- Houses two opposed pistons that turn an upright pinion, which works a valve.
- Datum: where bore and pinion axes cross; y along the bore, z up.
- Pistons: 63 mm; their rims travel out to y = ±59.9.
- Pinion, pushed in from below: 29.6 mm journal, 29 mm cam up to z = 32, 12 mm shank in a 14 mm bush over an O-ring.
- M6 bolts from +x stop the cam at y = ±11, z = 28.5.
- End caps: M6 screws at x = ±27.5, z = ±31; they take air at x = 29.5, z = -21.5.
- Base, z = -41: ISO 5211 F05 and F07. Top, z = 46: VDI/VDE 3845, 80 × 30.
- Side, x = 48: NAMUR, ports at z = -14, one for the middle room, one for both ends.
- 8 bar; each stop takes 4.99 kN × 12 / 11 = 5.4 kN.
- 2,000 a year.

Port pad, top ridge and flat sides all run the full length, so one 6063 extrusion gives them. It is sawn to 124 mm, which keeps the pistons' rims 2.1 mm inside each end, then bored and anodised against wear.

- **Wall:** 4.5 mm between the bore and the flat side: 0.8 × 63 / (2 × 4.5) = 5.6 MPa.
- **Pinion's bore:** 30 mm from below up to z = 32.3, so that the 29 mm cam can enter. Above that, a stepped hole for shank, O-ring and bush goes on through the roof.
- **Air:** one port opens into the middle room through a 4 mm hole. The other meets, through a slanting 3 mm hole, a 3.5 mm channel drilled from end to end, 3.3 mm outside the bore.
- **Stop bolts:** their threads run 17 mm through solid metal before they open into the bore.
- **Lead-ins:** cones at the bores' mouths keep the O-rings from being cut.

The model, in CadQuery:

```python
"""Actuator body."""

import cadquery as cq
from math import cos, radians, sin, tan


def circle_of(d, first=45):
    return [(d / 2 * cos(radians(first + 90 * k)), d / 2 * sin(radians(first + 90 * k))) for k in range(4)]


def corners(a, b):
    return [(-a, -b), (a, -b), (a, b), (-a, b)]


F05 = 50
F07 = 70
LEAD_IN, LEAD_SLOPE = 0.7, 30  # at each bore that an O-ring enters
BUSH_D = 14
BORE_D, ACT_L, ACT_W, ACT_FOOT, ACT_SHOULDER, ACT_TOP, RIDGE_X = 63, 124, 72, -41, 39, 46, 23.5
PAD_X, PAD_TOP, PAD_FOOT = 48, 8, -36.5
ACT_SECTION = [(-ACT_W / 2, ACT_FOOT, 3), (ACT_W / 2, ACT_FOOT, 1), (ACT_W / 2 + 1, PAD_FOOT - 1.5, 1), (PAD_X, PAD_FOOT, 1), (PAD_X, PAD_TOP, 1.5), (ACT_W / 2, PAD_TOP + 1.5, 2), (ACT_W / 2, ACT_SHOULDER, 2),
               (RIDGE_X + 1.5, ACT_SHOULDER, 1), (RIDGE_X, ACT_TOP, 2), (-RIDGE_X, ACT_TOP, 2), (-RIDGE_X - 1.5, ACT_SHOULDER, 1), (-ACT_W / 2, ACT_SHOULDER, 2)]
CAP_SCREWS = corners(27.5, 31)
PORT_Y, PORT_Z, STOP_Y, STOP_Z, CHANNEL = 12, -14, 11, 28.5, (29.5, -21.5)
SHUT_SLOPE, SHUT_L = 31, 21.5
CAM_ROOF, PINION_BORE_D = 32.3, 30

# the faces that are drilled, each with its normal outward
FOOT = cq.Plane((0, 0, ACT_FOOT), (1, 0, 0), (0, 0, -1))
TOP = cq.Plane((0, 0, ACT_TOP), (1, 0, 0), (0, 0, 1))
FRONT = cq.Plane((0, -ACT_L / 2, 0), (1, 0, 0), (0, -1, 0))
BACK = cq.Plane((0, ACT_L / 2, 0), (1, 0, 0), (0, 1, 0))
SIDE = cq.Plane((ACT_W / 2, 0, 0), (0, 1, 0), (1, 0, 0))
PAD = cq.Plane((PAD_X, 0, 0), (0, 1, 0), (1, 0, 0))
SHUT_OUT = (cos(radians(SHUT_SLOPE)), 0, sin(radians(SHUT_SLOPE)))
SHUT = cq.Plane((CHANNEL[0] + SHUT_L * SHUT_OUT[0], PORT_Y, CHANNEL[1] + SHUT_L * SHUT_OUT[2]), (0, 1, 0), SHUT_OUT)


def drill(body, plane, spots, d, depth, pitch=0, run_out=2.5):
    """Holes into a face; with a pitch they are tapped, and drilled run_out pitches deeper."""
    body = body.cut(cq.Workplane(plane).pushPoints(spots).circle(d / 2).extrude(-depth))
    if pitch:
        body = body.cut(cq.Workplane(plane).pushPoints(spots).circle((d - pitch) / 2).extrude(-depth - run_out * pitch))
    return body


def lead_in(body, plane, d):
    """A lead-in cone at the bore in the middle of a face."""
    return body.cut(cq.Workplane(obj=cq.Solid.makeCone(d / 2 + LEAD_IN, d / 2, LEAD_IN / tan(radians(LEAD_SLOPE)), plane.origin, plane.zDir * -1)))


body = cq.Workplane("XZ", origin=(0, ACT_L / 2, 0)).polyline([(x, z) for x, z, _ in ACT_SECTION]).close().extrude(ACT_L)
for x, z, radius in ACT_SECTION:
    body = body.edges("|Y").edges(cq.selectors.NearestToPointSelector((x, 0, z))).fillet(radius)

MIDDLE = [(0, 0)]
UPPER_SEAT_D = BUSH_D
body = drill(body, BACK, MIDDLE, BORE_D, ACT_L)
body = drill(body, FOOT, MIDDLE, PINION_BORE_D, CAM_ROOF - ACT_FOOT)
body = drill(body, TOP, MIDDLE, UPPER_SEAT_D, 12.7)  # an O-ring lies between its floor and the bush
body = drill(body, TOP, MIDDLE, 12.8, ACT_TOP - CAM_ROOF)
body = drill(body, FOOT, circle_of(F05), 6, 9, 1)  # ISO 5211 F05
body = drill(body, FOOT, circle_of(F07), 8, 11, 1.25)  # ISO 5211 F07
body = drill(body, TOP, corners(15, 40), 5, 10.5, 0.8)  # VDI/VDE 3845, 80 x 30
for end in (FRONT, BACK):
    body = drill(body, end, CAP_SCREWS, 6, 15.5, 1)
    body = lead_in(body, end, BORE_D)
body = lead_in(body, FOOT, PINION_BORE_D)
body = lead_in(body, TOP, UPPER_SEAT_D)

body = drill(body, PAD, [(-PORT_Y, PORT_Z), (PORT_Y, PORT_Z)], 13.16, 12.5, 1.337, 1.6)  # G1/4, NAMUR pad
body = drill(body, PAD, [(y, PORT_Z + z) for y, z in ((-PORT_Y, 16), (0, 16), (0, -16), (PORT_Y, -16))], 5, 7, 0.8)  # NAMUR: a valve's two screws, and two coding holes
body = drill(body, SIDE, [(-STOP_Y, STOP_Z), (STOP_Y, STOP_Z)], 6, 29, 1)
body = drill(body, PAD, [(-PORT_Y, PORT_Z)], 4, 23)  # to the middle room
body = drill(body, FRONT, [CHANNEL], 3.5, ACT_L)  # to both end rooms
body = drill(body, SHUT, MIDDLE, 3, SHUT_L)  # to the channel

result = body
```
